- Middle disc of a track's driving wheel. It pulls a perforated steel band that carries the rubber belt.
- Datum: the wheel's axis and middle plane.
- Band: 0.25 thick, running on radius 96, with round holes of 8.2 every 31.77 mm. Over each hole the rubber has a round pocket, 3.6 deep from the band's outside. Pull is 728 N at the peak torque of 70 N·m.
- Wheel halves on both sides: rims from radius 92 to 96, ending 7 mm from the middle plane. They must be centred on the disc. Each is held by four M5 screws on a 160 circle, through sleeves that bear 3 mm from the middle plane. The two sets are offset by 45 degrees.
- Drive: a 32 mm square hub with corner radii of 6.5. It must float by 0.2 mm on each side.
- Mud and grit get in. Two a year.

Nineteen holes go once round the wheel, so the disc gets nineteen pins. If one pin takes the whole 728 N, it presses on 8 × 0.25 mm of band edge with about 360 MPa, and with grit between them. I therefore make disc and pins in one piece from wear plate of 450 HB, turned first and then milled.

Each pin is a half ball of 8 mm that stands 3.5 mm above the rim, so it enters and leaves its hole without catching. It rises from a notch 2.5 mm deep. The 2 mm fillet at its root ends 0.5 mm below the band, which can lie flat on the rim.

The web is 6 mm thick, with eight M5 threads right through it. Spigots 2 mm long centre the wheel halves. Six windows of 42 mm save weight. The square hole measures 32.4 mm, which gives the hub its float.

CAD program (build123d, mm):

```python
"""Drive sprocket."""

import math
from build123d import *

LEAD_IN = 0.5
PILOT_PLAY = 0.06
WHEEL_R, WHEEL_WALL = 96, 4
WHEEL_SCREW_PCD, WHEEL_SCREWS = 160, 4
SPROCKET_HALF, SPROCKET_SPIGOT, SPROCKET_WEB_HALF, SPROCKET_WEB_D = 7, 2, 3, 180
PINS, PIN_D, PIN_PROUD = 19, 8, 3.5  # half-round, and one with the rim
PIN_ROOT_R, PIN_NOTCH = 2, 17  # each stands in a notch, which keeps its root fillet under the band
SPROCKET_WINDOW_D, SPROCKET_WINDOW_PCD = 42, 108
DRIVE_HUB = 32
DRIVE_HUB_CORNER = 6.5
DRIVE_HUB_FLOAT = 0.2
HANGING = (Align.CENTER, Align.CENTER, Align.MAX)


def sin(degrees):
    return math.sin(math.radians(degrees))


def cos(degrees):
    return math.cos(math.radians(degrees))


PIN_CENTRE = WHEEL_R + PIN_PROUD - PIN_D / 2


def circle_of(pcd, count, start=0.0, centre=(0, 0)):
    return [(centre[0] + pcd / 2 * cos(start + 360 * k / count), centre[1] + pcd / 2 * sin(start + 360 * k / count)) for k in range(count)]


def above(z, points, frame=Location()):
    return [frame * Pos(x, y, z) for x, y in points]


HALF_SCREWS = circle_of(WHEEL_SCREW_PCD, WHEEL_SCREWS, 90 / WHEEL_SCREWS)


def section(*points):
    """The half section of a turned piece, from (radius, z) or (radius, z, chamfer)."""
    outline = []
    for before, point, after in zip(points[-1:] + points[:-1], points, points[1:] + points[:1]):
        corner = Vector(point[:2])
        if len(point) == 2:
            outline.append(corner)
        else:
            outline += [corner + (Vector(other[:2]) - corner).normalized() * point[2] for other in (before, after)]
    return Plane.XZ * Face(Wire.make_polygon(outline))


def drill(places, diameter, depth):
    with Locations(*places):
        Cylinder(diameter / 2, depth, align=HANGING, mode=Mode.SUBTRACT)


def tap_through(places, m, depth):
    drill(places, m, depth)


def sprocket_disc(bore):
    """A web and a rim, between the spigots that centre the wheel halves."""
    spigot, end, web = WHEEL_R - WHEEL_WALL - PILOT_PLAY / 2, SPROCKET_HALF + SPROCKET_SPIGOT, SPROCKET_WEB_D / 2
    face = [(bore / 2, SPROCKET_WEB_HALF), (web, SPROCKET_WEB_HALF), (web, end), (spigot, end, LEAD_IN), (spigot, SPROCKET_HALF), (WHEEL_R, SPROCKET_HALF)]
    return section(*face, *[(r, -z, *edge) for r, z, *edge in reversed(face)])


def drive_pin():
    """Points along x from the floor of its notch; the origin is the centre of its ball."""
    r, foot = PIN_D / 2, PIN_D / 2 + PIN_ROOT_R
    with BuildPart(mode=Mode.PRIVATE) as pin:
        with BuildSketch():
            with BuildLine():
                Polyline((r, 0), (-PIN_ROOT_R, 0), (-PIN_ROOT_R, foot))
                RadiusArc((-PIN_ROOT_R, foot), (0, r), -PIN_ROOT_R)
                RadiusArc((0, r), (r, 0), r)
            make_face()
        revolve(axis=Axis.X)
    return pin.part


def pinned_disc(bore):
    pin = drive_pin()
    revolve(sprocket_disc(bore))
    with BuildSketch() as notches:
        with PolarLocations(PIN_CENTRE - PIN_ROOT_R, PINS):
            RectangleRounded(PIN_D, PIN_NOTCH, PIN_ROOT_R, align=(Align.MIN, Align.CENTER))
    extrude(notches.sketch, SPROCKET_HALF, both=True, mode=Mode.SUBTRACT)
    with PolarLocations(PIN_CENTRE, PINS):
        add(pin)
    tap_through(above(SPROCKET_WEB_HALF, HALF_SCREWS + [(x, -y) for x, y in HALF_SCREWS]), 5, 2 * SPROCKET_WEB_HALF)


with BuildPart() as sprocket:
    pinned_disc(0)
    drill(above(SPROCKET_WEB_HALF, circle_of(SPROCKET_WINDOW_PCD, 6)), SPROCKET_WINDOW_D, 2 * SPROCKET_WEB_HALF)
    with BuildSketch():
        RectangleRounded(DRIVE_HUB + 2 * DRIVE_HUB_FLOAT, DRIVE_HUB + 2 * DRIVE_HUB_FLOAT, DRIVE_HUB_CORNER + DRIVE_HUB_FLOAT)
    extrude(amount=SPROCKET_WEB_HALF, both=True, mode=Mode.SUBTRACT)

result = sprocket.part
```
